The cables and the purge air of a painting robot enter through one plate at the back of its cast base. y is measured from the centre line, z from the base's mounting face.

**Base:** milled rear face 228 mm wide at the foot, 221 mm at the top and 168 mm high, with an opening from y = -88 to 88 and z = 24 to 140. M5 threads at y = ±98 with z = 16, 82 and 146, and at y = 0 with z = 16 and 149. A flat gasket lies between.

**To be carried:**
- two cable glands M25 × 1.5, thread 8 mm long, 29 mm across flats; their wires go on to couplers at y = ±46, z = 62, and to a third at y = -46, z = 86;
- the air inlet at y = 0, z = 42: a G1/8 fitting outside and a G1/8 distributor inside, threads 5.5 mm each;
- an air outlet, G1/4, thread 7 mm, 21 mm across flats.

Inside pressure reaches 0.04 MPa. Solvent outside. 200 a year.

The air inlet settles the thickness. Fitting and distributor screw into the same hole from opposite sides, 5.5 + 5.5 = 11 mm of thread, so a 12 mm plate keeps them 1 mm apart. The glands' 8 mm threads then also engage fully, without nuts inside.

The plate is 216 by 149 mm, which covers the opening and all eight screws. I cut it by laser from 5052 aluminium, then drill and tap it. Tumbling breaks the edges. The surface stays bare, so that the glands can earth the cables' screens through it. The rubber gasket insulates the plate from the base, so the screws must carry this earth on: two of them go in with serrated washers under their heads, into threads free of paint and without thread compound.

The glands sit at y = ±40, z = 62, almost in line with the two couplers at that height and 24 mm below the third, so the inner wires stay short. The outlet is at y = 0, z = 90. Between the glands' hexagons and those of the air fittings about 20 mm stays free for a spanner.

Pressure pushes the plate off with 0.04 MPa × 176 × 116 mm = 820 N, about 100 N a screw.

The part in CadQuery (millimetres):

```python
"""Entry plate, drawn flat: its x is the base's y, its y the base's z. z = 0 is the outer face, z = 12 lies on the gasket."""

import cadquery as cq

M5_CLEAR = 5.5
G_EIGHTH = 9.73  # G1/8
G_QUARTER = 13.16  # G1/4


def grid(first, second):
    return [(a, b) for a in first for b in second]


ENTRY = (-108, 108, 8, 157)
ENTRY_TAPS = [*grid((-98, 98), (16, 82, 146)), (0, 16), (0, 149)]
ENTRY_T = 12
GLAND_TAPS = [(-40, 62), (40, 62)]
GLAND_D = 25
PURGE_TAP = (0, 42)
EXHAUST_TAP = (0, 90)

x0, x1, y0, y1 = ENTRY

result = (
    cq.Workplane("XY")
    .box(x1 - x0, y1 - y0, ENTRY_T, centered=False)
    .translate((x0, y0, 0))
    .edges("|Z")
    .fillet(6)
    .faces(">Z")
    .workplane(origin=(0, 0, ENTRY_T))
    .pushPoints(ENTRY_TAPS)
    .hole(M5_CLEAR)
    .pushPoints(GLAND_TAPS)
    .hole(GLAND_D)
    .pushPoints([PURGE_TAP])
    .hole(G_EIGHTH)
    .pushPoints([EXHAUST_TAP])
    .hole(G_QUARTER)
)
```
